The socket holds the root of a flexible gripper finger and sets its place along a rail. Datum: the finger's root on its gripping face; "out" is along the jaw's travel, away from the part.

- Finger: 20 mm wide. A rubbery root bar, 3.6 mm thick and leaning 15° from the travel, joins a 3 mm strip to a stiff link that begins 34.5 mm from the datum, measured along the bar. Square to the bar, its back is 3 mm behind the datum and the link's root reaches 5 mm behind it. Two 5 mm sleeved holes cross the bar 12 and 27 mm along it. In front of it is an open window, into which the strip bows.
- Rail: its foot is 17 mm behind the datum. Dovetail 16 mm wide 5 mm above the foot, widening at 14° a side, 9.5 mm high; five 3.1 mm cross holes every 7.5 mm, 5 mm above the foot, the outermost 22.5 mm out from the datum as the finger is set.

The worst load is 60 N outward at the fingertip, 89 mm forward. The finger must come out with hand tools. 400 a year.

A soft root bar held by screws alone would twist, so I trap it in a slot between the socket's body and a wall that stands in the finger's window. The wall grows from a floor on one side only, and the finger slides on from the other.

Under load the strip pulls the bar against this wall and bends it across its printed layers, so it is 7 mm thick. It starts 7.5 mm along the bar, which leaves the strip room to bow, and its edge there is chamfered.

Two M3 screws pass through a 3.4 mm floor and the bar into brass inserts in the wall. The rail covers their heads, so the socket is slid off to reach them.

It is printed in PETG on its inner face, so that the channel stands upright and needs no support. The wall does need it: its underside hangs 2.5 to 3.9 mm over the bed and reaches 29 mm from its floor. The channel has 0.2 mm of play a side. Four cross holes at 7.5 mm pitch take the bolt, at the bottom of a slot in each cheek.

CAD program (CadQuery, mm):

```python
"""Finger socket."""

import math
import cadquery as cq

STROKE = 40  # of each jaw
CLEAR = {2.5: 2.9, 3: 3.4, 4: 4.5, 5: 5.5}
COUNTERBORE = {2.5: 4.8, 3: 6.2, 4: 9.5, 5: 12.5}
ADAPTER_FLOOR = 17
HOUSING_H = 24
DECK = ADAPTER_FLOOR + HOUSING_H  # the face that the jaws run on
JAW_L = 53
LUG_TOP = 35.5
BLOCK_T = 14
CAP_T = 3
JAW_X = BLOCK_T / 2 + CAP_T + STROKE  # the open jaw's inner end
HOLDER_W = 38
BASE_TOP = 3.5
RAIL_W = 16
RAIL_H = 9.5
DOVETAIL = 14
RAIL_HOLE_X, RAIL_HOLE_PITCH, RAIL_HOLES, RAIL_HOLE_Z = -49.5, 7.5, 5, 5
PRINT_EDGE = 0.5
ROOT_OUT, ROOT_UP = 61, 97  # the root's place in the open gripper
FINGER_W = 20
LEAN = 15  # of the back link, and of the root bar that is square to it
BAR_BACK, BAR_T = -3, 3.6  # the root bar lies deep in the socket, behind the wall
BAR_FRONT = BAR_BACK + BAR_T
LINK_IN = 34.5
LINK_KEY = 5
ROOT_SCREWS = (12, 27)
SOCKET_IN, SOCKET_OUT, CHANNEL_PLAY, SOCKET_EDGE = 3.2, 46.5, 0.2, 1
WALL_START, WALL_END, WALL_EDGE = 7.5, 33.5, 1.5
WALL_T = 7  # the strip's pull bends the wall across its printed layers, at the inner insert
WALL_FRONT = BAR_FRONT + WALL_T
SLOT_FROM, SLOT_TO = 11, 41.5
SLOT_DEPTH = 4
SLOT_HOLES = 4
CLAMP_HOLE = 3.1
CLAMP_HOLES = (4, 3)  # the rail's holes, counted from 0 at the inner end, that the gripper's two sockets are bolted through
ROOT_GRIP = 3.4
INSERT_D = 4
SOCKET_BACK = DECK + LUG_TOP + BASE_TOP - ROOT_UP
RAIL_XS = [RAIL_HOLE_X + k * RAIL_HOLE_PITCH for k in range(RAIL_HOLES)]
SOCKET_HOLES = [JAW_X + JAW_L + RAIL_XS[min(CLAMP_HOLES)] - ROOT_OUT + k * RAIL_HOLE_PITCH for k in range(SLOT_HOLES)]


def heading(angle):
    return cq.Vector(math.cos(math.radians(angle)), math.sin(math.radians(angle)), 0)


def leaning(along, across):
    """A point of the finger's plane, measured along the back link and along the root bar."""
    return heading(-LEAN) * along + heading(90 - LEAN) * across


def crossing(a, angle_a, b, angle_b):
    """Where two lines of the plane meet."""
    u, v = heading(angle_a), heading(angle_b)
    return a + u * ((b - a).cross(v).z / u.cross(v).z)


def rail_half(height):
    """Half the dovetail's width, so high over the rail's foot."""
    return RAIL_W / 2 + (height - RAIL_HOLE_Z) * math.tan(math.radians(DOVETAIL))


def root_screw(along, across):
    """A workplane on the axis of a root screw; its z axis points back toward the rail."""
    return cq.Workplane(cq.Plane(origin=leaning(along, across), xDir=(0, 0, 1), normal=heading(-LEAN) * -1))


def on_edge(along, y):
    return crossing(leaning(along, 0), 90 - LEAN, cq.Vector(0, y, 0), 0)


key = LINK_IN - CHANNEL_PLAY
socket = (
    cq.Workplane("XY")
    .polyline([
        (SOCKET_BACK, SOCKET_IN), on_edge(BAR_BACK, SOCKET_IN), leaning(BAR_BACK, key), leaning(-LINK_KEY, key),
        on_edge(-LINK_KEY, SOCKET_OUT), (SOCKET_BACK, SOCKET_OUT),
    ])
    .close()
    .extrude(HOLDER_W / 2, both=True)
    .edges("|X and >Y")
    .chamfer(SOCKET_EDGE)
)

# A floor carries the wall that stands in the finger's window, clear of the bowing strip
floor = (
    cq.Workplane("XY", origin=(0, 0, FINGER_W / 2))
    .polyline([
        on_edge(BAR_BACK, SOCKET_IN), on_edge(WALL_FRONT, SOCKET_IN),
        leaning(WALL_FRONT, WALL_END), leaning(BAR_BACK, WALL_END),
    ])
    .close()
    .extrude((HOLDER_W - FINGER_W) / 2)
)
wall = (
    cq.Workplane("XY", origin=(0, 0, FINGER_W / 2))
    .polyline([
        leaning(BAR_FRONT, WALL_START), leaning(WALL_FRONT - WALL_EDGE, WALL_START),
        leaning(WALL_FRONT, WALL_START + WALL_EDGE), leaning(WALL_FRONT, WALL_END), leaning(BAR_FRONT, WALL_END),
    ])
    .close()
    .extrude(-(HOLDER_W + FINGER_W) / 2)
)
socket = socket.union(floor).union(wall)

# Channel over the rail, with a lead-in at its inner end
roof = RAIL_H + 2 * CHANNEL_PLAY
sections = []
for y, flare in ((SOCKET_IN, PRINT_EDGE), (SOCKET_IN + PRINT_EDGE, 0), (SOCKET_OUT, 0)):
    flank = [(0, rail_half(0) + PRINT_EDGE), (PRINT_EDGE, rail_half(PRINT_EDGE)), (roof + flare, rail_half(roof + flare))]
    cheek = [(SOCKET_BACK + height, half + CHANNEL_PLAY + flare) for height, half in flank]
    points = [(x, y, -z) for x, z in cheek] + [(x, y, z) for x, z in reversed(cheek)]
    sections.append(cq.Wire.makePolygon([cq.Vector(*p) for p in points], close=True))
socket = socket.cut(cq.Workplane(obj=cq.Solid.makeLoft(sections, True)))

# A slot in each cheek, and the bolt's holes through their floors
for side in (-1, 1):
    socket = socket.cut(
        cq.Workplane("XY", origin=(0, 0, side * HOLDER_W / 2))
        .center(SOCKET_BACK + RAIL_HOLE_Z, (SLOT_FROM + SLOT_TO) / 2)
        .slot2D(SLOT_TO - SLOT_FROM, CLEAR[3], 90)
        .extrude(-side * SLOT_DEPTH)
    )
socket = socket.cut(
    cq.Workplane("XY")
    .pushPoints([(SOCKET_BACK + RAIL_HOLE_Z, y) for y in SOCKET_HOLES])
    .circle(CLAMP_HOLE / 2)
    .extrude(HOLDER_W / 2, both=True)
)

for across in ROOT_SCREWS:
    socket = (
        socket
        .cut(root_screw(BAR_BACK - ROOT_GRIP, across).circle(COUNTERBORE[3] / 2).extrude(-SOCKET_BACK))
        .cut(root_screw(BAR_BACK - ROOT_GRIP, across).circle(CLEAR[3] / 2).extrude(-ROOT_GRIP))
        .cut(root_screw(BAR_FRONT, across).circle(INSERT_D / 2).extrude(-WALL_T))
    )

result = socket
```
